An energy chain behind a loader's beam has to be pulled along by the carriage in front of it. This piece links the two across the beam. y counts backward from the back of the carriage plate, z upward from the top of the chain's end bracket.

- Chain end bracket: 70 mm wide, hangs below z = 0, with two M4 countersunk screws from below, at y = 139 and 185.
- Carriage plate: aluminium, 16 mm thick, reaches at least 37 mm above z = 0. A window full of cables begins 10 mm below it.
- The beam's top is 117 mm below.
- Load: about 20 N down, and as much along the beam when the carriage speeds up.
- Oil mist and constant movement.
- 200 a year.

This is a plain angle of 6 mm S235, laser-cut 44 mm wide and folded once. The long leg reaches back 197 mm, 12 mm past the last screw.

The short leg stands up, 34 mm high, because the cable window lies just below. Two M5 screws, 24 mm apart, go through it into the carriage plate, 24 mm up and well clear of the bend.

With 20 N at 162 mm the stress is 12 MPa and the arm sinks 0.17 mm there. Strength would allow thinner plate, but 6 mm also gives the chain's M4 screws real thread, so no nuts are needed above. Along the beam, the 44 mm width makes the arm much stiffer than it is vertically.

The threads are tapped after folding.

CAD program (CadQuery, mm):

```python
"""Chain arm."""

import cadquery as cq

CLEARANCE = {3: 3.4, 4: 4.5, 5: 5.5, 6: 6.6, 8: 9, 10: 11, 12: 13.5, 16: 18}
BLOCK_H = 30
BEAM_D = 80
STRIP_T = 9
SEAT_Y = -BEAM_D / 2 - STRIP_T
CHAIN_ARM_T = 6

X_CHAIN_Y = 83
X_CHAIN_WIDTH = 70
CARRIAGE_Y = SEAT_Y - BLOCK_H

width = 44
upright = 34
reach = X_CHAIN_Y + X_CHAIN_WIDTH / 2 - CARRIAGE_Y
t = CHAIN_ARM_T

# bent strip
bracket = (
    cq.Workplane("YZ")
    .moveTo(0, upright)
    .lineTo(0, 2 * t)
    .tangentArcPoint((2 * t, 0), relative=False)
    .lineTo(reach, 0)
    .lineTo(reach, t)
    .lineTo(2 * t, t)
    .tangentArcPoint((t, 2 * t), relative=False)
    .lineTo(t, upright)
    .close()
    .extrude(width / 2, both=True)
)

# chain arm screws
arm_screws = (
    cq.Workplane("XZ")
    .pushPoints([(-12, 24), (12, 24)])
    .circle(CLEARANCE[5] / 2)
    .extrude(-t)
)

# chain end screws, tapped M4
chain_y = X_CHAIN_Y - CARRIAGE_Y
chain_dy = X_CHAIN_WIDTH / 2 - 12
end_screws = (
    cq.Workplane("XY")
    .pushPoints([(0, chain_y - chain_dy), (0, chain_y + chain_dy)])
    .circle(4 / 2)
    .extrude(t)
)

result = bracket.cut(arm_screws).cut(end_screws)
```
